Two upright plates at the stern of a rover carry a pivot pin between them. This piece keeps them apart at each of their four screws, and keeps their pin seats in line.

- Gap between the plates: 56 mm.
- An M10 screw runs through both plates and this piece, and clamps with about 20 kN.
- Round each screw hole, the plates' facing sides have a seat 16 mm in diameter and 5.5 mm deep.
- The plates must not shift sideways on the screws' clearance.
- Outdoors, in dust and rain. Sixteen a year.

Screws in clearance holes can't line up two pin seats, so the spacer does that as well as setting the gap. It is turned from 6061-T6 bar. The second spigot is turned in soft jaws, to keep it true to the first.

The body is 56 mm long between its shoulders. At each end a 15.97 mm spigot enters its 16 mm seat with 0.03 mm of play. The spigots are 5 mm long and stop 0.5 mm short of the seat's floor, so that the shoulders carry the clamping force.

The 24 mm body leaves a shoulder from 16 to 23 mm inside its chamfer: 20 kN on 214 mm² is 93 MPa, well below yield. The 11 mm bore clears the screw and leaves the spigot a 2.5 mm wall. Chamfered ends lead the spigots in.

CAD program (FreeCAD, mm):

```python
"""Tower spacer. Its spigots line up the two plates' seats for the pin"""

import FreeCAD as App
import Part
from FreeCAD import Vector

PLAY = 0.06
TOWER_GAP = 56
TOWER_SPIGOT = (16, 5)
CLEAR = {3: 3.4, 4: 4.5, 5: 5.5, 6: 6.6, 8: 9, 10: 11, 12: 12.5, 16: 16.5}


def neighbours(items):
    return zip(items[-1:] + items[:-1], items, items[1:] + items[:1])


def half_section(corners):
    """The sketch for a revolve about Z, through corners (r, z) or (r, z, chamfer)."""
    points = []
    for before, corner, after in neighbours(corners):
        here = Vector(corner[0], 0, corner[1])
        if len(corner) > 2:
            for p in (before, after):
                points.append(here + (Vector(p[0], 0, p[1]) - here).normalize() * corner[2])
        else:
            points.append(here)
    return Part.Face(Part.makePolygon(points + points[:1]))


bore, spigot, end = CLEAR[10] / 2, (TOWER_SPIGOT[0] - PLAY / 2) / 2, TOWER_SPIGOT[1]
section = half_section([(bore, -end, 0.3), (spigot, -end, 0.5), (spigot, 0), (12, 0, 0.5), (12, TOWER_GAP, 0.5), (spigot, TOWER_GAP),
                        (spigot, TOWER_GAP + end, 0.5), (bore, TOWER_GAP + end, 0.3)])

result = section.revolve(Vector(0, 0, 0), Vector(0, 0, 1), 360)
Part.show(result)
```
